A pet robot carries its lithium pouch cell under a flat deck. This part holds the cell there and separates it from a charging board below. Datum: the deck's underside, over the cell's centre; x across, y to the rear, z up; mm.

Requirements:
- Cell 55 × 62 × 9.5, 88 g, its top at z −1.6 under a foam pad fixed to the deck. Its protection board, 52 × 4.5, adds to the front end.
- Three leads, 3.7 wide together, leave the front at x 22, z −6.4.
- The deck is 2 thick, with 2 mm screws from above at (±31, −22.5) and (±31, 17.5), and recesses 4.2 across and 1.05 deep round them.
- Posts 5 across stand at (±32.3, −33.5). Wires run below z −12.8.
- No sharp edge may touch the pouch. It stays put upside down and in a 1 m carton drop.
- UL 94 V-0.
- 20,000 needed yearly.

A pouch has no strength of its own, so it should rest on its whole face. I make an open box with a flat floor, moulded in PC-ABS V0. The room inside is 56 × 67.5 mm, which leaves 0.5 mm round the cell and its protection board, and the floor's inner edges are rounded so that nothing cuts the foil.

Floor and walls are 1.2 mm. The underside then lies 12.3 mm below the deck, 0.5 mm clear of the wires. The walls lean out by 0.7° to leave the mould, and their front corners still pass the two posts.

Four bosses stand outside the side walls, so no screw comes near the cell. Each ends in a 4 mm spigot, 1 mm high, that locates the tray in the deck's recess before the screw goes in. The bosses are cored from below to avoid thick sections. A notch 6 mm wide in the front wall lets the leads out without a bend over the edge. How the cell fares in the drop is still to be tested.

CAD program (build123d, mm):

```python
"""Cell tray. It carries the cell on its whole face, and shuts it off from the charging board.
The origin is that of the whole pet: the brief's datum lies at (0, 60.5, 31.9) here, with the axes the same way."""

import math
from build123d import *

NOD_Z = 40
WALL = 2
DRAFT = 0.7
PIN_DRAFT = 0.6
PILOT_D = 1.6
PILOT_L = 7
BOSS_D = 4.6
LEAD_IN = 0.3
SPIGOT_D, SPIGOT_H = 4, 1
SERVO_W = 12.2
CELL_T, CELL_W, CELL_L, CELL_BOARD, CELL_Y = 9.5, 55, 62, 4.5, 60.5  # pouch cell 955565
TAPE_T, TAPE_SQUEEZE = 2, 0.4  # foam, sticky toward the deck only: it holds the cell down in its tray, and lets it swell
DECK_TOP = NOD_Z - SERVO_W / 2
DECK_LOW = DECK_TOP - WALL
CELL_Z = DECK_LOW - TAPE_T + TAPE_SQUEEZE
TRAY_T, TRAY_PLAY, CELL_LEAD_X = 1.2, 0.5, 22
TRAY_Z = CELL_Z - CELL_T - TRAY_T
TRAY_SCREWS = [(s * 31, y) for s in (-1, 1) for y in (38, 78)]
UP = (0, 0, 1)
DOWN = (0, 0, -1)


def post(at, way, d, length, draft=DRAFT):
    """A round post or core pin, d across at its start; with draft it grows along the way, with less than none it narrows."""
    plane = Plane(at, z_dir=way)
    if not draft:
        return Solid.make_cylinder(d / 2, length, plane)
    return Solid.make_cone(d / 2, d / 2 + length * math.tan(math.radians(draft)), length, plane)


def bore(at, way, depth, d, draft=0):
    """A cored hole with its lead-in."""
    return post(at, way, d, depth, -draft).fuse(post(at, way, d + 2 * LEAD_IN, LEAD_IN + 0.1, -45))


def pilot(at, way, depth=PILOT_L):
    """For a thread-forming screw."""
    return bore(at, way, depth, PILOT_D + 0.05, PIN_DRAFT)


def cored(at, way):
    """Hollows a long boss from its foot, up to the floor of its pilot."""
    return post(Vector(at) + Vector(way) * (PILOT_L + 1.2), way, 2, 40)


def rib(plane, x0, x1, y0, y1, height, draft=DRAFT):
    """A drafted block that stands on a plane; a negative height hangs below it."""
    block = Solid.extrude_taper(Face(Wire.make_polygon([(x0, y0), (x1, y0), (x1, y1), (x0, y1)])), (0, 0, abs(height)), draft)
    return block.transform_shape(plane.reverse_transform) if height > 0 else block.mirror(Plane.XY).transform_shape(plane.reverse_transform)


def tray_room(more=0.0):
    """Round the cell and its protection board, up to the deck."""
    with BuildPart() as room:
        with BuildSketch(Plane.XY.offset(CELL_Z - CELL_T - more)):
            with Locations((0, CELL_Y - CELL_BOARD / 2)):
                RectangleRounded(CELL_W + 2 * (TRAY_PLAY + more), CELL_L + CELL_BOARD + 2 * (TRAY_PLAY + more), 1 + more)
        extrude(amount=DECK_LOW - CELL_Z + CELL_T + more, taper=-DRAFT)
        fillet(room.edges().group_by(Axis.Z)[0], TRAY_PLAY + more)
    return room.part


def tray_notch():
    """The cell's lead leaves here."""
    return rib(Plane.XY.offset(DECK_LOW), CELL_LEAD_X - 3, CELL_LEAD_X + 3, 0, CELL_Y, CELL_Z - CELL_T / 2 - 1.5 - DECK_LOW, 3)


with BuildPart() as tray:
    add(tray_room(TRAY_T))
    add([post((x, y, TRAY_Z), UP, BOSS_D + 0.4, DECK_LOW - TRAY_Z) for x, y in TRAY_SCREWS])
    add([post((x, y, DECK_LOW), UP, SPIGOT_D, SPIGOT_H, 0) for x, y in TRAY_SCREWS])
    add([tray_room(), tray_notch()], mode=Mode.SUBTRACT)
    add([hole((x, y, DECK_LOW + SPIGOT_H), DOWN) for x, y in TRAY_SCREWS for hole in (pilot, cored)], mode=Mode.SUBTRACT)

result = tray.part
```
